A robot's shoulder joint lies crosswise on the output horn of the joint below, and this part holds it there. The datum is the horn's axis and face. The horn is Ø52, with a pilot of Ø24 standing 2 mm high and eight M3 threads, 5 mm deep, on a Ø38 circle, the first 22.5° from x. The shoulder module is 54 mm square and lies along y. On each side it has M3 threads 4.5 mm above its underside, at y = 8.75, -3.25, -15.25, -27.25 and -39.25. It should lie low, and must come out again without disturbing the horn. The lower joint turns the part with up to 60 N m. The shoulder's own motor tries to roll its module out of place with the same 60 N m. Twenty are needed a year, for dry indoor use.

An open channel holds the module on three sides and lets it lift out once its side screws are removed. It is milled from 6061-T6 in two set-ups, its side holes drilled in a jig, and anodised.

The floor is 6 mm thick: 3 mm under the heads of the horn screws and 3 mm to sink them. The heads end flush, the module lies flat on top, and M3 × 8 screws use the horn's full 5 mm of thread. A Ø24 bore centres the part on the pilot.

The walls are 3 mm thick and 9 mm high, which puts the module's threads at half their height. The channel is 54.06 mm wide, so the module has 0.03 mm a side. Ten screws resist the roll: 60 / 0.054 m = 1.1 kN a side, or about 220 N each. The channel runs from y = -45.25, 6 mm past the last screw, to +26, the horn's edge.

The part in CadQuery (millimetres):

```python
"""Shoulder cradle. The channel that a pitch module lies in, along y. z = 0 is its underside."""

import cadquery as cq

CLEARANCE = {2: 2.3, 2.5: 2.8, 3: 3.4, 5: 5.5, 6: 6.6}
COUNTERBORE = {2: 4.1, 2.5: 4.8, 3: 6.4, 5: 9, 6: 11}
LEAD = 0.3  # lead-in chamfer

# The large servo module
side = 54  # square case
corner = 22.5  # corner screws and side rows, from the axis
screw = 3  # thread of horn, corners and side rows
first_hole = 57  # depth of the first tapped side hole
horn_d = 52
horn_t = 5
pilot = 24
bolt_circle = 38

HOLE_PITCH = 12  # side rows, and the edge screws of the yokes
HORN_SCREWS = 8
COVER_H = 11
IDLER_GAP = 0.5

# The long servo: the shoulder's module, and that of the joint below
length = 126
cover_z = length - COVER_H
span = length + IDLER_GAP + horn_t  # between the cheeks of its yoke
side_holes = list(range(first_hole, cover_z - 7, HOLE_PITCH))

CRADLE_T = 6
CRADLE_GRIP = 3
CRADLE_WALL = 3
CRADLE_H = 9
CRADLE_PLAY = 0.06
THROUGH = 300

floor = CRADLE_T
near, far = min(span / 2 - side_holes[-1] - 6, -horn_d / 2), horn_d / 2

cradle = (
    cq.Workplane("XY")
    .center(0, (near + far) / 2)
    .rect(side + 2 * CRADLE_WALL, far - near)
    .extrude(floor + CRADLE_H)
    .edges("|Z")
    .fillet(1)
)
channel = (
    cq.Workplane("XY", origin=(0, 0, floor))
    .rect(side + CRADLE_PLAY, THROUGH)
    .extrude(CRADLE_H)
)
cradle = cradle.cut(channel)

# The screws through the cradle's walls into the lower side rows of its module
side_screws = (
    cq.Workplane("YZ")
    .pushPoints([(span / 2 - depth, floor + side / 2 - corner) for depth in side_holes])
    .circle(CLEARANCE[screw] / 2)
    .extrude(THROUGH / 2, both=True)
)
cradle = cradle.cut(side_screws)

# The horn's pilot, a fitting bore with its lead-in
cradle = (
    cradle.faces("<Z")
    .workplane(origin=(0, 0, 0))
    .hole(pilot)
    .faces("<Z")
    .edges(cq.selectors.RadiusNthSelector(-1))
    .chamfer(LEAD)
)

# The horn's screws straddle the axes
cradle = (
    cradle.copyWorkplane(cq.Workplane("XY", origin=(0, 0, floor)))
    .polarArray(bolt_circle / 2, 180 / HORN_SCREWS, 360, HORN_SCREWS)
    .cboreHole(CLEARANCE[3], COUNTERBORE[3], floor - CRADLE_GRIP)
)

result = cradle
```
